Hold the fixed half of a battery connector in a mobile robot, so that the battery drawer plugs itself in as it slides home.

- Datum: the middle of the plug's mounting face.
- The plug has a flange 54 mm wide and 18 mm high, 3 mm thick, with two M5 screws 40 mm apart on a level line. They go in from the drawer's side.
- The only support is an upright steel post of the welded frame. Its side face stands 37.5 mm from the datum, and reaches 12 mm behind the plug's mounting face.
- Allow 100 N of push from the drawer, square to the flange. The connector itself floats 3 mm.
- Two a year; sheltered, but damp.

The plug hangs beside a single post, so this is a short cantilever. A flat piece of 6 mm S235, laser-cut and welded to the post's side, is enough. It fits within the 12 mm of post behind the plug.

The plate is 26 mm high, 4 mm more than the flange above and below, and runs 30 mm past the datum on the free side. At the weld the push gives 100 × 37.5 = 3.75 N m. On 26 × 6² / 6 = 156 mm³ that is 24 MPa, and the plug moves about 0.02 mm, far less than its float.

Six millimetres also takes the two M5 threads directly: an 8 mm screw through the flange engages 5 mm. The free corners are rounded to 6 mm.

The part in OpenSCAD (millimetres):

```openscad
// Plug plate. It stands out from the right front upright; its origin lies on the
// plate's back, 6 mm behind the middle of the plug's mounting face, and z points
// to the drawer.

$fn = 96;
eps = 0.01;

SIDES = [1, -1];  // left, right
TUBE = 25;
RAIL_X = 105;
PLATE_T = 6;
CONNECTOR_X = -55;
CONNECTOR_PITCH = 40;

root = RAIL_X - TUBE / 2 + CONNECTOR_X;
tip = -CONNECTOR_PITCH / 2 - 10;
half_width = 13;
corner_r = 6;

// The plate's outline, rounded at the tip and square at the root.
module outline() {
    hull() {
        for (s = SIDES)
            translate([tip + corner_r, s * (half_width - corner_r)])
                circle(r = corner_r);
        translate([tip + corner_r, -half_width])
            square([root - tip - corner_r, 2 * half_width]);
    }
}

difference() {
    linear_extrude(height = PLATE_T)
        outline();
    for (s = SIDES)
        translate([s * CONNECTOR_PITCH / 2, 0, -eps])
            cylinder(r = 2.5, h = PLATE_T + 2 * eps);  // M5
}
```
